- Holds an ultrasonic distance sensor in a mower's front and guides its sound outward.
- Datum: centre of the window's outer face, z pointing out of it.
- Sensor: a potted 40 kHz cylinder, 15.9 mm across and 10 mm long, sensing through its front face.
- Window: 37.3 × 23.3 mm with 8 mm corners, in a 3 mm ASA wall. Its sides aren't square to the face; they slant 13.5° across and 11° in height.
- The part goes in from outside. The mower has one window on each side, slanted in mirror image.
- Rain, hose and sun; no load but the sensor's own 6 g.
- 10,000 a year.

The slanted window sets the outside. Over a 3 mm wall a 13.5° slant shifts the opening by 0.7 mm, so a straight-sided body would jam. I taper the horn from 36.8 × 22.8 mm at the face to 34.6 × 21.6 mm at 3.6 mm depth. It is symmetrical about both axes, so one moulding fits the left and right windows.

A flange 1 mm thick reaches 1.4 mm past the mouth. It hides the cut edge and gives the glue a land. ASA matches the wall in weathering and bonds to it well.

Inside, the flare narrows from 35 × 20.4 mm to a round throat. A 13.6 mm opening leaves a ledge of about 1.2 mm, on which the sensor's face stops, 14 mm behind the window. Behind the ledge a 16.1 mm socket, 8 mm deep, guides the sensor while its glue sets. The core draws the flare from the front, and the cavity forms the outside and the socket from behind, so no slide is needed.

CAD program (CadQuery, mm):

```python
"""Sensor horn. A flange that is glued to the wall around the window, the flare, and a seat for the sensor."""

import math
import cadquery as cq

LEAN = 1.2  # draft of walls, degrees
RIB_LEAN = math.tan(math.radians(0.6))  # draft of ribs and bosses
HORN, HORN_FLANGE = (37, 23, 14), (1.4, 1)  # mouth and depth; width and thickness of a flange


def oblong(length, width, radius, z=0):
    """A rectangle with rounded corners at height z."""
    x, y, r = length / 2, width / 2, radius
    s = r * (1 - math.sqrt(0.5))
    return (
        cq.Workplane("XY", origin=(0, 0, z))
        .moveTo(x, y - r)
        .threePointArc((x - s, y - s), (x - r, y))
        .lineTo(r - x, y)
        .threePointArc((s - x, y - s), (-x, y - r))
        .lineTo(-x, r - y)
        .threePointArc((s - x, s - y), (r - x, -y))
        .lineTo(x - r, -y)
        .threePointArc((x - s, s - y), (x, r - y))
        .close()
    )


def rod(d, z0, z1, lean):
    """A round post of diameter d at z1, growing toward its root at z0."""
    height = abs(z1 - z0)
    cone = cq.Solid.makeCone(d / 2 + lean * height, d / 2, height, cq.Vector(0, 0, z0), cq.Vector(0, 0, z1 - z0))
    return cq.Workplane(obj=cone)


def horn_flare(*sections):
    wires = [oblong(a, b, r, z).val() for z, a, b, r in sections]
    return cq.Workplane(obj=cq.Solid.makeLoft(wires, True))


(length, width, depth), (lip, thick) = HORN, HORN_FLANGE

flange = oblong(length + 2 * lip, width + 2 * lip, 8 + lip).extrude(thick, taper=LEAN)
flare = horn_flare((0, length - 0.2, width - 0.2, 8), (-3.6, length - 2.4, width - 1.4, 8), (-depth, 20.4, 20.4, 10))
mouth = horn_flare((thick, length - 2, width - 2.6, 6.8), (-2.5, length - 5.6, width - 4.4, 6.5), (1.5 - depth, 14.2, 14.2, 7))
bore = cq.Workplane("XY", origin=(0, 0, -depth - 1)).circle(13.6 / 2).extrude(3)

result = (
    flange.union(flare)
    .union(rod(19.8, -depth, -depth - 8, RIB_LEAN))
    .cut(mouth)
    .cut(bore)
    .cut(rod(16.1, -depth - 9, -depth, RIB_LEAN))
)
```
